- Sets a depth camera into the front of a ward robot's skirt, so that it sees the undersides of beds and tables ahead.
- Datum: robot's centre on the floor; y rearward, z up.
- Camera: rounded bar 76 × 18 mm, 18 deep. Three lenses of 13.6 mm stand 2 mm out of its face, at x = -28, 3 and 28.
- Camera's face centred at y = -226, z = 180.5, looking forward and 36° up. It goes in from behind.
- Skirt: 3 mm wall, outside radius about 239 up to z = 197, from where it draws in to 226 at z = 211. Opening from z = 169 to 207, 96 mm wide at the bottom and 122 at the top, corners 7 mm.
- Visible, and wiped with disinfectant.
- 300 a year.

The camera looks 36° up while the skirt is nearly upright, so its face has to lie on a slope sunk into the wall. Lens holes on that slope and a lip behind the skirt point in different directions, and a mould would need slides. At 300 a year I print it in resin, which takes paint well beside the painted skirt.

The plug fills the skirt's opening with 0.2 mm all round for glue. A lip behind the wall laps the lower half of the opening's sides by up to 6 mm and locates the piece in depth.

The slope carries three 14 mm holes, 0.2 mm clear of each lens. Behind a 2.5 mm face, a 76.4 × 18.4 mm seat holds the camera's front end 4.5 mm deep, so its angle comes from the print and not from the glue. Above the lenses the slope ends at an upright wall. Within the skirt's opening the side walls thin from 2.8 mm at the bottom to 2.2 at z = 188, and thicken to 6 near the top.

The recess widens with the opening only up to z = 188, and from there stays within x = ±52, its upper corners rounded to 4.5 mm. If it widened all the way up, it would be wider above z = 194 than the 109 mm block that it is cut from, and at each upper corner a three-cornered hole, 7.5 mm wide and 9 high, would let disinfectant into the robot. Kept within ±52, it leaves at least 2.5 mm of side wall behind the skirt.

The model, in CadQuery:

```python
"""Camera scoop."""

from math import cos, radians, sin, tan
import cadquery as cq

WALL = 3                                # all formed covers
FIT = 0.2                               # glue line round an inset piece
DRAFT = 1.5                             # the lean of formed walls
BUMPER_R = 256
SKIRT_Z, SKIRT_R, SKIRT_KNEE, SKIRT_TOP, SKIRT_TOP_R = 57, 242, 197, 211, 226
SCOOP_Z0, SCOOP_Z1, SCOOP_W, SCOOP_FLARE, SCOOP_TILT = 169, 207, 96, 13, 36
EYE_D, EYE_X, EYE_Y, EYE_Z = 14, (-28, 3, 28), -228, 182
DEPTH_CAMERA_W = 76
DEPTH_CAMERA_H = 18


def lean(height, draft=DRAFT):
    """How far a formed wall draws in over a height."""
    return height * tan(radians(draft))


def facing(r=0, z=0):
    """An upright workplane that looks ahead, r from the axis."""
    return cq.Workplane("XZ", origin=(0, -r, z))


def skirt_body(inset, z0):
    knee = SKIRT_R - lean(SKIRT_KNEE - SKIRT_Z)
    side = (
        cq.Sketch()
        .polygon([
            (0, z0),
            (SKIRT_R + lean(SKIRT_Z - z0) - inset, z0),
            (knee - inset, SKIRT_KNEE - inset / 3),
            (SKIRT_TOP_R - inset / 2, SKIRT_TOP - inset),
            (0, SKIRT_TOP - inset),
            (0, z0),
        ])
        .vertices("not (<X or <Y)")
        .fillet(8 - inset)
    )
    return cq.Workplane("XZ").placeSketch(side).revolve(360, (0, 0, 0), (0, 1, 0))


def scoop_opening(less=0.0):
    low, high, half = SCOOP_Z0 + less, SCOOP_Z1 - less, SCOOP_W / 2 - less
    return (
        facing(205)
        .polyline([(-half, low), (half, low), (half + SCOOP_FLARE, high), (-half - SCOOP_FLARE, high)])
        .close()
        .extrude(80)
        .edges("|Y")
        .fillet(7 - less)
    )


EYE_PLACE = cq.Plane(
    origin=(0, EYE_Y, EYE_Z),
    xDir=(1, 0, 0),
    normal=(0, -cos(radians(SCOOP_TILT)), sin(radians(SCOOP_TILT))),
)
FITTING_WALL = 2.5


def plug(opening, inside, outside):
    """What fills an opening of a cover, from inside up to the outer skin."""
    return opening.intersect(outside).cut(inside)


def scoop_side(depth, foot):
    """The scoop seen from the side, depth behind its face: a slope that carries the lenses, from foot up to an upright wall."""
    (_, y0, z0), (_, y1, z1) = (
        EYE_PLACE.toWorldCoords((0, along, -depth)).toTuple() for along in (foot, 13 + depth / 3)
    )
    return (
        cq.Workplane("YZ")
        .polyline([(-BUMPER_R, z0), (y0, z0), (y1, z1), (y1, SKIRT_TOP), (-BUMPER_R, SKIRT_TOP)])
        .close()
    )


# keeps a side wall behind the skirt, where the block is narrower than the opening
side_limit = (
    facing(205, SCOOP_Z0 - FITTING_WALL)
    .rect(SCOOP_W + SCOOP_FLARE - 2 * FITTING_WALL, SCOOP_Z1 - SCOOP_Z0, centered=(True, False))
    .extrude(80)
    .edges("|Y")
    .fillet(7 - FITTING_WALL)
)
hollow = (
    scoop_side(0, -12)
    .extrude(SCOOP_W, both=True)
    .intersect(scoop_opening(FITTING_WALL))
    .intersect(side_limit)
)

# the camera's seat
seat = (
    cq.Workplane(EYE_PLACE)
    .workplane(offset=-FITTING_WALL)
    .slot2D(DEPTH_CAMERA_W + 2 * FIT, DEPTH_CAMERA_H + 2 * FIT)
    .extrude(-20)
)
eyes = (
    cq.Workplane(EYE_PLACE)
    .pushPoints([(x, 0) for x in EYE_X])
    .circle(EYE_D / 2)
    .extrude(2 * FITTING_WALL, both=True)
)

scoop = (
    facing(205, SCOOP_Z0 - 5)
    .rect(SCOOP_W + SCOOP_FLARE, SCOOP_Z1 - SCOOP_Z0 + 5.5, centered=(True, False))
    .extrude(80)
    .intersect(skirt_body(WALL, SKIRT_Z - 1))
    .union(plug(scoop_opening(FIT), skirt_body(WALL + 1, SKIRT_Z - 1), skirt_body(0, SKIRT_Z)))
    .intersect(scoop_side(FITTING_WALL + 4.5, -13).extrude(SCOOP_W, both=True))
    .cut(hollow)
    .cut(seat)
    .cut(eyes)
)

result = scoop
```
